The lifting boom of a sewer robot swings through 16° on this shaft, slowly and under dirty water. The boom brings two plastic bushes of 20.04 mm bore and 20 mm length, centred 86 mm each side of the middle; the chassis tray holds the shaft in reamed 20 mm holes through its two 6 mm walls, whose outer faces are 104 mm from the middle. The lift cylinder can press the boom against it with 6.9 kN, and it has to come out sideways when the boom is taken off.

A plain shaft, pushed through from one side, is the simplest thing that lets the boom come off. Its diameter of 19.95 mm slides in both the tray's holes and the bushes.

Each end carries 3,450 N. The bush's middle lies 15 mm from the tray wall's middle, so the bending moment is 52 N m. With the end's tapped hole taken off, that is about 68 MPa. Plain 304 is enough, and since the bushes are plastic and slow, it needs no hardening.

An M8 thread, 20 mm deep, in each end takes a screw with a large washer. The shaft is 207.8 mm long, 0.1 mm short of the tray's face on each side, so the washers seat on the tray and hold the shaft captive. Chamfers of 1 mm lead it through the bushes. It is turned in one pass against a centre, which keeps both bearing places in line.

The part in FreeCAD (millimetres):

```python
"""Pivot shaft."""

import FreeCAD as App
import Part
from FreeCAD import Vector

TRAY_X = 104
PIVOT_D = 20
PITCH = {2: 0.4, 3: 0.5, 4: 0.7, 5: 0.8, 6: 1, 8: 1.25, 10: 1.5}


def core_d(d, pitch):
    return round(d - pitch + 0.01, 1)


def drill(shape, at, along, d, depth):
    """Cuts a blind tapped hole. It ends in the drill's point, three pitches past its thread."""
    pitch = PITCH[d]
    r = core_d(d, pitch) / 2
    core_depth = depth + 3 * pitch
    thread = Part.makeCylinder(d / 2, depth, at, along)
    core = Part.makeCylinder(r, core_depth, at, along)
    point = Part.makeCone(r, 0, 0.6 * r, at + along * core_depth, along)
    return shape.cut(thread.multiFuse([core, point]).removeSplitter())


SHAFT_HALF = TRAY_X - 0.1

piece = Part.makeCylinder(PIVOT_D / 2 - 0.025, 2 * SHAFT_HALF, Vector(0, 0, -SHAFT_HALF))
piece = piece.makeChamfer(1, [e for e in piece.Edges if isinstance(e.Curve, Part.Circle)])

for s in (1, -1):
    piece = drill(piece, Vector(0, 0, s * SHAFT_HALF), Vector(0, 0, -s), 8, 20)

result = piece.removeSplitter()
Part.show(result)
```
